One removable tray carries a trolley's electronics, about 1.2 kg, above its battery. Positions are x (right), y (forward) in mm from the midpoint between the drive wheels.

- Supports with M5 threads: (±104, -186), (±104, 44).
- Circuit boards on M3, undersides 8 mm above the supports' tops: pattern 120 x 76 about (52, -135), and 80 x 60 about (-68, -135).
- Units on M4: computer 161 x 70 about (-20, -18); pairs at (95 ±22, -62), (95 ±22, 5), (60 ±16, 46).
- Snap-in cable clips, 4.8 mm holes, at y -191: x -94, -78, -58, -44, -28, 2, 28, 43, 60, 76, 95.
- A screwdriver must reach battery screws below at (±13, -189).
- Leads rise beyond x ±127, behind y -210 and ahead of y 70.
- The battery strap lies 7.6 mm below the supports' tops.
- 300 a year.

Everything sits on one plane, so a flat laser-cut sheet does the job without bends. I use 2 mm 5052-H32, 248 x 256 mm with 8 mm corners, which stays inside the rising leads. With 15 N in the middle of a 230 mm span it sags about 0.3 mm, against 7.6 mm to the strap.

The threads for boards and units are pressed in, so both are unscrewed from above. The boards get eight 4.2 mm holes for M3 clinch standoffs, and the units ten 5.4 mm holes for M4 clinch nuts. The two nuts at x 117 set the sheet's width: an M4 clinch nut needs 6.9 mm from its centre to the edge, or the edge bulges and the nut holds less. A sheet 246 mm across would give them only 6 mm; 248 mm gives 7 mm and leaves 3 mm to the leads. The supports have 5.5 mm holes. Two 10 mm holes let a straight driver down to the battery screws. Eleven 4.8 mm holes along the rear edge take the clips.

CAD program (build123d, mm):

```python
"""Electronics tray."""

from build123d import *

SIDES = (-1, 1)  # left, right
CLEAR = {3: 3.4, 4: 4.5, 5: 5.5, 6: 6.6}  # ISO 273, medium
CLINCH = {3: (4.2, 6.3, 1.5), 4: (5.4, 7.9, 2), 5: (6.4, 8.7, 2), 6: (8.7, 11, 4)}  # self-clinching nuts: hole, body, height


def both(*points):
    """Each point on the left and on the right."""
    return [(side * x, *rest) for x, *rest in points for side in SIDES]


def corners(centre, across, along):
    return [(centre[0] + i * across / 2, centre[1] + j * along / 2) for j in SIDES for i in SIDES]


COVER_T = 1.5
DRIVER_WAY = 10
BATTERY, BATTERY_Y = (120, 290, 145), -30
CRADLE_PLAY = 0.5
CRADLE_END = BATTERY[1] / 2 + CRADLE_PLAY + COVER_T
STRAP_SCREWS = both((13, BATTERY_Y - CRADLE_END - 12))
TRAY_T = 2
TRAY_Y = -72
TRAY = (248, 256)  # leaves the outer M4 clinch nuts 7 mm to the edge; they need 6.9
PILLARS = both((104, -186))
SHORT_PILLARS = both((104, 44))
BOARD_EDGE = 5
POWER_AT, POWER_BOARD = (52, -135), (130, 86)
LOGIC_AT, LOGIC_BOARD = (-68, -135), (90, 70)
POWER_PLUGS = {"battery": (46, 36), "contactor": (31, 36), "precharge": (38, 26.5), "driver": (13, 36), "lidar": (-24, 36), "computer": (-40, 36), "link": (-59, -6),
               "release": (-50, -36), "stop": (-24, -36), "gauge": (-9, -36), "dock": (8, -34), "socket": (24, -34), "switch": (43, -36)}
LOGIC_PLUGS = {"link": (38, -6), "serial": (14, 29), "can": (-22, 29), "battery": (-39, -8), "eye": (-26, -29), "sonar": (-10, -29), "beacon": (10, -29), "start": (24, -29)}
BOARD_SCREWS = [p for at, (w, h) in ((POWER_AT, POWER_BOARD), (LOGIC_AT, LOGIC_BOARD)) for p in corners(at, w - 2 * BOARD_EDGE, h - 2 * BOARD_EDGE)]
COMPUTER_AT = (-20, -18)
COMPUTER_HOLES = (161, 70)
COMPUTER_PORTS = {"supply": (32, -1, 30), "display": (-8, -1, 30), "serial": (-34, -1, 30), "audio": (-58, -1, 30), "left aerial": (6, -1, 30), "right aerial": (18, -1, 30),
                  "lidar": (50, 1, 14), "level camera": (30, 1, 14), "dipped camera": (0, 1, 14)}  # x, rear or front, height
FUSES_AT = (95, -62)
CONTACTOR_AT = (95, 5)
EAR_X = 22
TAP_FUSE_AT = (60, 46)
TAP_EAR_X = 16
UNIT_SCREWS = corners(COMPUTER_AT, *COMPUTER_HOLES) + [(x + side * ear, y) for (x, y), ear in ((FUSES_AT, EAR_X), (CONTACTOR_AT, EAR_X), (TAP_FUSE_AT, TAP_EAR_X)) for side in SIDES]
CLIP_Y = -191
CLIP_HOLE = 4.8
CLIP_X = [at[0] + x for at, plugs in ((POWER_AT, POWER_PLUGS), (LOGIC_AT, LOGIC_PLUGS)) for x, y in plugs.values() if y < -20] + [COMPUTER_AT[0] + COMPUTER_PORTS["display"][0]]

with BuildPart() as tray:
    with BuildSketch():
        with Locations((0, TRAY_Y)):
            RectangleRounded(*TRAY, 8)
    extrude(amount=TRAY_T)
    with Locations(*PILLARS, *SHORT_PILLARS):
        Hole(CLEAR[5] / 2)
    with Locations(*STRAP_SCREWS):
        Hole(DRIVER_WAY / 2)
    with Locations(*BOARD_SCREWS):
        Hole(CLINCH[3][0] / 2)
    with Locations(*[(x, CLIP_Y) for x in CLIP_X]):
        Hole(CLIP_HOLE / 2)
    with Locations(*UNIT_SCREWS):
        Hole(CLINCH[4][0] / 2)

result = tray.part
```
